Hangs a toy car's axle under its chassis bar and lets it spin. Each car needs two, so 100,000 a year.

Datum: the bar's underside, on its centreline, directly above the axle; y across the car.

- Axle: 2 mm steel rod along y, 8 mm below the datum, turning at up to about 700 rpm. No separate bearings, for cost.
- Fixing: two M2 screws into the bar, 5 mm toward the car's middle, at y ±2.5. The bar is 10.8 mm wide.
- On the driven axle a belt pulls up with 0.49 N at y −14. A retaining collar and pulley hub fill the axle from y −6 outward, so stay inside that. The other side is free to y +20.
- The floor is 25 mm below the datum; keep 4 mm clear of it.
- A hand may press 8.5 N on one axle.
- Further holes on the 5 mm grid are welcome for rebuilding.
- Dry use, damp storage; children handle it.

With no bearings allowed, the sheet itself must carry the rod. A U of 0.6 mm S355 steel does this with two 2.2 mm holes, one in each 10.5 mm cheek.

The near cheek's outside stands at y −5.5, as close to the belt as the collar allows. The far cheek stands at +10.5, overhanging the bar. That spread matters because the belt pulls outside both cheeks: their reactions add up to 2.1 times the pull, against 2.7 if the far cheek stood at the bar's edge. Friction falls in proportion.

Under 8.5 N the overhanging base carries about 2.9 N at 4.8 mm from the bar's edge, some 25 MPa at its outer holes.

At this volume a progressive die pays. It pierces all fourteen holes in one stroke, which keeps the axle's pair in line, then folds both cheeks. The cheek corners are rounded to 1 mm, and the piece is tumbled and coated for small hands and damp cupboards.

The part in FreeCAD (millimetres):

```python
"""Axle bracket. A U with its base's outside on z = 0 and its cheeks toward +z.

In the car it hangs the other way up: this origin lies on the bar's underside at y +2.5, and 2.5 mm from the axle toward the car's middle.
"""

import FreeCAD as App
import Part
from FreeCAD import Vector

PITCH = 5
HOLE_D = 2.2  # ISO 273 close clearance for M2; the axles run in the same holes, without bushes
SHEET_T, BEND_R = 0.6, 0.5
BRACKET_W = 10
BRACKET_LEG = 10.5
BRACKET_HOLE = 3  # from a bend's outside to the first row of holes
BRACKET_CORNER = 1
BRACKET_SPAN = 2 * BRACKET_HOLE + 2 * PITCH


def bent_block(span, height, z, radius):
    """A block across the bracket's width, with its two bottom edges along x rounded."""
    block = Part.makeBox(BRACKET_W, span, height, Vector(-BRACKET_W / 2, -span / 2, z))
    edges = [e for e in block.Edges
             if abs(e.CenterOfMass.z - z) < 1e-6 and abs(e.CenterOfMass.x) < 1e-6]
    return block.makeFillet(radius, edges)


outside = bent_block(BRACKET_SPAN, BRACKET_LEG, 0, BEND_R + SHEET_T)
inside = bent_block(BRACKET_SPAN - 2 * SHEET_T, 2 * BRACKET_LEG, SHEET_T, BEND_R)
bracket = outside.cut(inside)

corners = [e for e in bracket.Edges
           if abs(e.CenterOfMass.z - BRACKET_LEG) < 1e-6
           and abs(abs(e.CenterOfMass.x) - BRACKET_W / 2) < 1e-6]
bracket = bracket.makeFillet(BRACKET_CORNER, corners)

holes = []
for x in (-PITCH / 2, PITCH / 2):
    for y in (-PITCH, 0, PITCH):
        holes.append(Part.makeCylinder(HOLE_D / 2, SHEET_T, Vector(x, y, 0)))
    for z in (BRACKET_HOLE, BRACKET_HOLE + PITCH):
        holes.append(Part.makeCylinder(HOLE_D / 2, BRACKET_SPAN, Vector(x, -BRACKET_SPAN / 2, z), Vector(0, 1, 0)))
bracket = bracket.cut(holes)

result = bracket
Part.show(result)
```
